- Closes the tail of a drone's port boom and fairs the lift motor above it. Datum: x outboard from the boom's centre, y aft from the end of its shells, z up from their seam.
- Shells at y 0: 66 wide, z -48 to 25, 1.5 thick.
- Keel beam, 25 wide, z -43 to -13, ends at y 224.
- A 12 mm upright tube at y 210 rises from the keel to z 111. A block on it, 25 x 26, z 94 to 126, carries the motor.
- Motor: 82 across, base at z 134, leaning 6 degrees outboard. Its mount's screws are turned from outboard at y 203 and 217, z 118.
- Landing leg, 14 mm, enters from below at y 50.
- A hollow lower fin round the leg, up to 26 thick, is glued under this part from y 6 to 190.
- The rotor ahead sweeps to y 136 at about z 49.
- Motor leads climb inside.
- Tube and keel take the 200 N thrust; this part steadies them and takes 750 Pa of air load.
- Rain; 40 a year.

Boom end, fin and motor pod meet in one hollow shape with seats inside, which would need several moulded parts. Printed in PA12 it is one piece, 373 long, with a 1.8 wall.

Two sleeves grip the keel, at y 20 to 65 and y 192 to 227. Set that far apart they hold the part straight with little force. A core round the upright tube joins it to the fin's walls, and a pad under the motor block seats it.

The fin is 18 to 19 thick. Its leading edge slopes back, so that the rotor ahead passes about 13 clear of it. The pod is 102 wide, for an 87 mm well round the motor, and two 8 mm holes in its outboard side admit the key for the mount's screws.

A lip reaches 8 into the boom's shells for glue. The hollow ahead of the tube is left free for the leads.

Rain that passes the motor runs down inside the fin, and the sleeves would hold it on the tail's floor up to 4 deep. Two 4 mm drains through that floor let it out, one on each side of the rear sleeve: at x 8, y 186, beside the lower fin, and at x 0, y 231.

The model, in CadQuery:

```python
"""Port fin. Here y counts from 2000 ahead of the end of the boom's shells."""

import math
import cadquery as cq

SIDES = (1, -1)
SHELL = 1.5
PRINTED = 1.8
BOND = 0.1  # glue line between cut faces
BED = 0.15  # glue line on the free side of a formed shell
DRAFT = 1.8  # of the formed shells' sides
EDGE = 0.6  # half the thickness of a trailing edge
BOOM_SECTION = (33, -48, 25, 0, 2.3, 2.7, 0)
BOOM_END = 2000
BOOM_TAIL = ((BOOM_END - 30, *BOOM_SECTION), (BOOM_END + 10, *BOOM_SECTION), (2100, 30, -48, 19, -6, 2.2, 2.7, 0),
             (2230, 26, -48, 8, -14, 2.1, 2.7, 0), (2340, 24, -45, 5, -18, 2, 2.2, 0))
FIN = ((-5, 2132, 2285, 19, 0), (115, 2172, 2303, 18, 0))  # by height
POD = ((2135, 51, 90, 167, 132, 3.2, 2.2, 6), (2235, 51, 90, 167, 132, 3.6, 2.3, 6), (2300, 36, 102, 161, 134, 2.6, 2.1, 4), (2365, 16, 122, 150, 136, 2, 2, 0))
REAR_LEG_Y = 2050
ROTORS = ((0, -5, 6, -1), (750, -5, -3, 1), (1780, -5, -3, -1), (2210, 134, 6, 1))
WELL_D = 87
LIP = 8  # bonded lap of a fairing under a shell
SPAR_BOTTOM = -13
LEG_D = 14
KEEL_W = 25
KEEL_H = 30
KEEL_TO = 2224
KEEL_TOP = SPAR_BOTTOM
MOUNT_L = 26
CROSS_PITCH = 14
CROSS_DROP = 8
FIN_SPAR_D, FIN_SPAR_L, FIN_SLEEVES = 12, 154, ((BOOM_END + 20, REAR_LEG_Y + 15), (KEEL_TO - 32, KEEL_TO + 3))
DRAIN_D, DRAINS = 4, ((8, FIN_SLEEVES[1][0] - 6), (0, FIN_SLEEVES[1][1] + 4))  # (x, y) ahead of the rear sleeve, beside the lower fin, and behind it
FIN_HEAD_H = 32
FIN_SPAR_AT = (0, ROTORS[3][0], KEEL_TOP - KEEL_H)
MOTOR_RISE = ROTORS[0][1] - KEEL_TOP


def tan(degrees):
    return math.tan(math.radians(degrees))


def steps(first, last, pitch):
    count = max(round(abs(last - first) / pitch), 1)
    return [first + (last - first) * k / count for k in range(count + 1)]


def row_at(rows, s):
    """A table's values at station s, on curves that pass through its rows and never overshoot them."""
    rates = [[(v - u) / (b[0] - a[0]) for u, v in zip(a[1:], b[1:])] for a, b in zip(rows, rows[1:])]
    slopes = [rates[0], *([2 * p * q / (p + q) if p * q > 0 else 0 for p, q in zip(a, b)] for a, b in zip(rates, rates[1:])), rates[-1]]
    k = min(max(sum(r[0] <= s for r in rows) - 1, 0), len(rows) - 2)
    h = rows[k + 1][0] - rows[k][0]
    t = (s - rows[k][0]) / h
    return [(1 + 2 * t) * (1 - t) ** 2 * a + t * (1 - t) ** 2 * h * p + t * t * (3 - 2 * t) * b + t * t * (t - 1) * h * q
            for a, b, p, q in zip(rows[k][1:], rows[k + 1][1:], slopes[k], slopes[k + 1])]


def hoop_point(rows, y, turn, wall=0.0, shrink=1.0):
    """A point of a body's section at y, wall inside its surface; turn counts from the port side, upward."""
    half, bottom, top, mid, above, below, lean = row_at(rows, y)
    if wall or shrink < 1:
        normal, centre = on_body(rows, y, turn).zDir, cq.Vector(0, y, mid)
        outward = cq.Vector(normal.x, 0, normal.z)
        return centre + (hoop_point(rows, y, turn) - outward * (wall / outward.Length**2) - centre) * shrink
    c, s = math.cos(math.radians(turn)), math.sin(math.radians(turn))
    power, high = (above, top - mid) if s > 0 else (below, mid - bottom)
    r = (abs(c) ** power + abs(s) ** power) ** (-1 / power)
    draft = high * abs(r * s) * tan(DRAFT)
    x = (half - draft) * r * c
    return cq.Vector(x, y, mid + high * r * s - x * tan(lean) * max(r * s, 0))


def hoop(rows, y, wall=0.0, shrink=1.0):
    count = 28
    points = [hoop_point(rows, y, 360 * k / count - 90, wall, shrink) for k in range(count)]
    return cq.Wire.assembleEdges([cq.Edge.makeSpline(points, periodic=True, parameters=list(range(count + 1)))])


def on_body(rows, y, turn):
    """The plane that touches a body at that point, z outward."""
    round_way = hoop_point(rows, y, turn + 0.1) - hoop_point(rows, y, turn - 0.1)
    long_way = hoop_point(rows, y + 0.5, turn) - hoop_point(rows, y - 0.5, turn)
    return cq.Plane(hoop_point(rows, y, turn), round_way, long_way.cross(round_way))


def barrel(rows, first, last, wall=0.0, nose=0, tail=0, pitch=25):
    """A smooth body along y, wall inside the table's surface; nose and tail are the depths of its domed ends."""
    arc = [math.radians(a) for a in (4, 16, 30, 45, 60, 75)]
    front = [(first + nose - (nose - wall) * math.cos(a), math.sin(a)) for a in arc if nose]
    back = [(last - tail + (tail - wall) * math.cos(a), math.sin(a)) for a in arc[::-1] if tail]
    middle = [(y, 1) for y in steps(first + nose, last - tail, pitch)]
    return cq.Solid.makeLoft([hoop(rows, y, wall, shrink) for y, shrink in front + middle + back])


def foil_point(rows, s, t):
    """(y, z) on the aerofoil at station s: t is 1 and -1 at the upper and lower trailing edge, 0 at the nose."""
    front, back, thick, camber = row_at(rows, s)
    u = t * t
    half = 5 * thick * (0.2969 * abs(t) - 0.126 * u - 0.3516 * u**2 + 0.2843 * u**3 - 0.1036 * u**4) + EDGE * u  # NACA thickness form
    return front + (back - front) * u, math.copysign(half, t) + 6.75 * camber * u * (1 - u) ** 2


def round_foil():
    return [k / 14 * (0.6 + 0.4 * (k / 14) ** 2) for k in range(-14, 15)]


def foil(rows, s):
    """The closed aerofoil of a fin at height s."""
    outline = [foil_point(rows, s, t) for t in round_foil()]
    points = [cq.Vector(z, y, s) for y, z in outline]
    return cq.Wire.assembleEdges([
        cq.Edge.makeSpline(points, parameters=list(range(len(points)))),
        cq.Edge.makeLine(points[-1], points[0]),
    ])


def panel(rows, stations):
    return cq.Solid.makeLoft([foil(rows, s) for s in stations], ruled=True)


def block(x0, x1, y0, y1, z0, z1):
    return cq.Workplane(origin=(x0, y0, z0)).box(x1 - x0, y1 - y0, z1 - z0, centered=False)


def boom_tail(wall=0.0):
    return barrel(BOOM_TAIL, BOOM_END + 2 * BOND - abs(wall), BOOM_TAIL[-1][0], wall, tail=110)


def pod(wall=0.0):
    return barrel(POD, POD[0][0], POD[-1][0], wall, nose=65, tail=30, pitch=14)


def fin_body(wall=0.0):
    rows = tuple((z, front + 3 * wall, back - 8 * wall, thick - 2 * wall, 0) for z, front, back, thick, _ in FIN)
    return cq.Workplane(obj=boom_tail(wall).fuse(panel(rows, (FIN[0][0] - 9, FIN[1][0] + 8)), pod(wall)))


def cross_screws(row):
    """(y, z) of the two screws that hold a motor mount."""
    y, z = ROTORS[row][:2]
    return [(y + s * CROSS_PITCH / 2, z - MOTOR_RISE - CROSS_DROP) for s in SIDES]


def make_port_fin():
    """The end of the boom, the upper fin and the motor pod in one."""
    y, z = ROTORS[3][:2]
    seat = z - MOTOR_RISE - FIN_HEAD_H - BOND

    # sleeves for keel and spar, and the seat of the fin head
    core = block(-KEEL_W / 2, KEEL_W / 2, y - MOUNT_L / 2, y + MOUNT_L / 2, POD[0][2] - 6, seat)
    for ends in FIN_SLEEVES:
        core = core.union(block(-KEEL_W / 2 - 2.5, KEEL_W / 2 + 2.5, *ends, -60, KEEL_TOP + 3))
    core = core.union(
        cq.Workplane(origin=FIN_SPAR_AT)
        .box(KEEL_W - 2, FIN_SPAR_D + 4, seat - 1 - KEEL_TOP + KEEL_H, centered=(True, True, False))
    ).intersect(fin_body(PRINTED / 2))

    lip = cq.Workplane(obj=barrel(BOOM_TAIL, BOOM_END - LIP, BOOM_END + LIP, SHELL + BED)).cut(
        cq.Workplane(obj=barrel(BOOM_TAIL, BOOM_END - LIP - 1, BOOM_END + LIP + 1, 1.6 * PRINTED))
    )
    keel = block(-KEEL_W / 2 - BOND, KEEL_W / 2 + BOND, BOOM_END + 10, KEEL_TO + BOND, KEEL_TOP - KEEL_H - BOND, KEEL_TOP + BOND)
    spar = (
        cq.Workplane(origin=FIN_SPAR_AT)
        .workplane(offset=-80)
        .circle(FIN_SPAR_D / 2 + BOND)
        .extrude(FIN_SPAR_L + 80)
    )
    well = cq.Workplane(origin=(0, y, z - 3)).circle(WELL_D / 2).extrude(63)
    leg = cq.Workplane(origin=(0, REAR_LEG_Y, -60)).circle((LEG_D + 0.5) / 2).extrude(52)
    screws = cq.Workplane("YZ", origin=(55, 0, 0)).pushPoints(cross_screws(3)).circle(8 / 2).extrude(-20)
    # lets out the rain that passes the motor
    drains = cq.Workplane(origin=(0, 0, BOOM_SECTION[1] - 1)).pushPoints(DRAINS).circle(DRAIN_D / 2).extrude(6)

    return (
        fin_body()
        .cut(fin_body(PRINTED))
        .union(core)
        .union(lip)
        .cut(keel)
        .cut(spar)
        .cut(well)
        .cut(leg)
        .cut(screws)
        .cut(drains)
    )


result = make_port_fin()
```
